Four of these hold the legs of a spraying drone to the underside of its 2 mm frame plate, 8,000 a year. Each leg is an 18 mm tube that leans outward by 20°; measured level from the point where its axis meets the plate, the plate has M3 clearance holes 6 mm inboard and 16 mm to either side, and 24 mm inboard on the centre line. On that line the plate ends about 11 mm outboard of the same point. The tube has a 3.1 mm hole through one wall, 37 mm down its axis from there, on the right as seen from outboard. The belly cover leaves an opening that reaches 33 mm inboard and 24 mm to either side. In a 3 g landing the foot, 135 mm further out than where the axis meets the plate, is pushed up with about 200 N; in flight the legs carry the tank, so the tube must neither slip out nor turn, in wet and dirty conditions.

The landing load bends the joint by 200 × 0.135 = 27 N·m. The collar's upper rim, which reaches 13 mm outboard, presses on the plate's edge and the screws hold the flange on the inner side: about that edge, 11 mm out, the innermost M3 sees about 480 N, well within its strength.

Forging in 6061 gives flange and leaning collar as one sound piece, and 8,000 a year carry the die. Milling it from solid would waste most of the block. Collar and pinch lug taper by 1.1° toward the foot, so that the forging leaves its die with the help of an ejector. In sharp hollow corners the metal would fold, so the radius is 4 mm between collar and lug and 3 mm where both meet the flange. The outer edges have at least 1 mm, except round the face on the plate, where the die parts. A flange carried round outboard to 13.5 mm would stand only 0.2 mm proud of the collar, with no room for the 3 mm; so it ends at the collar's middle.

The flange is about 7 mm thick, and the three M3 holes are threaded right through it. The collar is 45 mm long, with a bore reamed to 18.03 mm, so the tube is held close along about 40 mm.

A saw slit on the inboard side lets one M3 pinch screw close the collar's lower end on the leg. Friction alone could slip when wet, so a cross screw also enters a hole in the tube and fixes depth and angle. Anodising protects the surface.

The part in build123d (millimetres):

```python
"""Leg socket. The origin is where the leg's axis meets the plate's underside; z runs up the leaning leg and x outward."""

import functools
import math
from collections import namedtuple
from build123d import *

PITCHES = {3: 0.5, 4: 0.7, 5: 0.8}  # ISO 261 coarse threads
M3_CLEAR = 3.4
LEG_D = 18
LEG_LEAN = 20
REAMED_PLAY = 0.03
LEAD_IN = 0.5
COLLAR_D, SLIT, PINCH_HALF, PINCH_R = 24, 1.5, 6, 15.5
SOCKET_LENGTH, SOCKET_FLANGE, SOCKET_PINCH_Z, SOCKET_DRAFT = 45, 7.5, -38, 1.1
SOCKET_SCREWS = [(-6, -16), (-6, 16), (-24, 0)]
SOCKET_SAW_D, SOCKET_SAW_AT = 50, (-28, 0, -40)
SOCKET_HOLLOW, SOCKET_ROOT, SOCKET_EDGE = 4, 3, 1  # radii of the forging: between collar and lug, under the flange, outside
SOCKET_PIN_Z = -37
Bore = namedtuple("Bore", "at way d depth thread", defaults=[0])  # thread: how deep it is tapped; d is then the thread's size
UP = (0, 0, 1)
ON_FLOOR = (Align.CENTER, Align.CENTER, Align.MIN)
CUT = Mode.SUBTRACT


def tan(angle):
    return math.tan(math.radians(angle))


def inset(points, by):
    """An anticlockwise outline with every side moved inward."""
    corners = [Vector(*p) for p in points]
    normals = [Vector(UP).cross(b - a).normalized() for a, b in zip(corners, corners[1:] + corners[:1])]
    moved = [p + (m + n) * (by / (1 + m.dot(n))) for p, m, n in zip(corners, normals[-1:] + normals, normals)]
    return [(p.X, p.Y) for p in moved]


def figure(points, plane=Plane.XY, radius=0):
    with BuildSketch(plane, mode=Mode.PRIVATE) as sketch:
        Polygon(*points, align=None)
        if radius:
            fillet(sketch.vertices(), radius)
    return sketch.sketch


def round_z(profile, mode=Mode.ADD):
    """Revolves (diameter, z) points."""
    revolve(figure([(d / 2, z) for d, z in profile], Plane.XZ), Axis.Z, mode=mode)


def bar(d, start, end, draft=0, mode=Mode.ADD):
    """A round boss or hole that narrows by its draft toward the end."""
    way = Vector(end) - Vector(start)
    with Locations(Plane(start, z_dir=way)):
        if draft:
            Cone(d / 2, d / 2 - way.length * tan(draft), way.length, align=ON_FLOOR, mode=mode)
        else:
            Cylinder(d / 2, way.length, align=ON_FLOOR, mode=mode)


def seat(bore):
    """Where a screw's head bears at the mouth of a hole."""
    return Plane(bore.at, z_dir=-Vector(bore.way)).location


@functools.cache
def drilled_room(d, depth, thread):
    pilot = d - PITCHES[d] if thread else d
    tapped = [(d, -thread), (pilot, -thread)] if thread else []
    with BuildPart() as part:
        round_z([(0, 1), (d, 1), *tapped, (pilot, -depth), (0, -depth - 0.3 * pilot)])
    return part.part


def drill(bores):
    for size in dict.fromkeys(bore[2:] for bore in bores):
        with Locations(*[seat(bore) for bore in bores if bore[2:] == size]):
            add(drilled_room(*size), mode=CUT)


LEVEL = Plane.XY.rotated((0, LEG_LEAN, 0))  # what is level in the aircraft


def pinch(at, way):
    """A screw across a slit: clear in the first lug, tapped in the second."""
    at, way = Vector(at), Vector(way)
    return [Bore(at - way * PINCH_HALF, way, M3_CLEAR, PINCH_HALF - 0.3), Bore(at + way * (SLIT / 2), way, 3, PINCH_HALF + 2, PINCH_HALF + 0.5)]


def leg_pin(z):
    return Bore((0, COLLAR_D / 2, z), (0, -1, 0), 3, 7, 5)


SOCKET_PIN = leg_pin(SOCKET_PIN_Z)
SOCKET_BORES = [*pinch((-PINCH_R, 0, SOCKET_PINCH_Z), (0, 1, 0)), SOCKET_PIN,
                *[Bore(LEVEL.from_local_coords(p), -LEVEL.z_dir, 3, 10, 8.5) for p in SOCKET_SCREWS]]
LEG_BORE = LEG_D + REAMED_PLAY
SOCKET_PLAN = [(0, -22), (0, 22), (-13, 22), (-31, 6), (-31, -6), (-13, -22)]  # outboard the collar alone meets the plate


def leg_socket_form():
    """The forging. Its die parts at the face on the plate, whose rim stays sharp."""
    with BuildPart() as flange:
        loft([figure(SOCKET_PLAN, LEVEL, 4), figure(inset(SOCKET_PLAN, 0.3), Plane(Pos(0, 0, -SOCKET_FLANGE) * LEVEL.location), 3.7)])
        fillet(flange.faces().sort_by(Axis((0, 0, 0), LEVEL.z_dir))[0].edges(), SOCKET_EDGE)
    with BuildPart() as part:
        bar(COLLAR_D + 1.2, (0, 0, 10), (0, 0, -SOCKET_LENGTH), draft=SOCKET_DRAFT)
        with BuildSketch(Plane.XY.offset(10)):
            with Locations((-12, 0)):
                RectangleRounded(18, 2 * (PINCH_HALF + (10 - SOCKET_PINCH_Z) * tan(SOCKET_DRAFT)), 2.5)
        extrude(amount=-10 - SOCKET_LENGTH, taper=SOCKET_DRAFT)
        fillet(part.edges(Select.NEW), SOCKET_HOLLOW)
        fillet(part.faces().sort_by(Axis.Z)[0].edges(), SOCKET_EDGE)
        split(bisect_by=LEVEL, keep=Keep.BOTTOM)
        add(flange.part)
        fillet(part.edges(Select.NEW), SOCKET_ROOT)
    return part.part


with BuildPart() as part:
    add(leg_socket_form())
    round_z([(0, 10), (LEG_BORE, 10), (LEG_BORE, LEAD_IN - SOCKET_LENGTH), (LEG_BORE + 2 * LEAD_IN, -SOCKET_LENGTH), (0, -SOCKET_LENGTH)], CUT)
    with Locations(SOCKET_SAW_AT):
        Cylinder(SOCKET_SAW_D / 2, SLIT, rotation=(90, 0, 0), mode=CUT)
    drill(SOCKET_BORES)

result = part.part
```
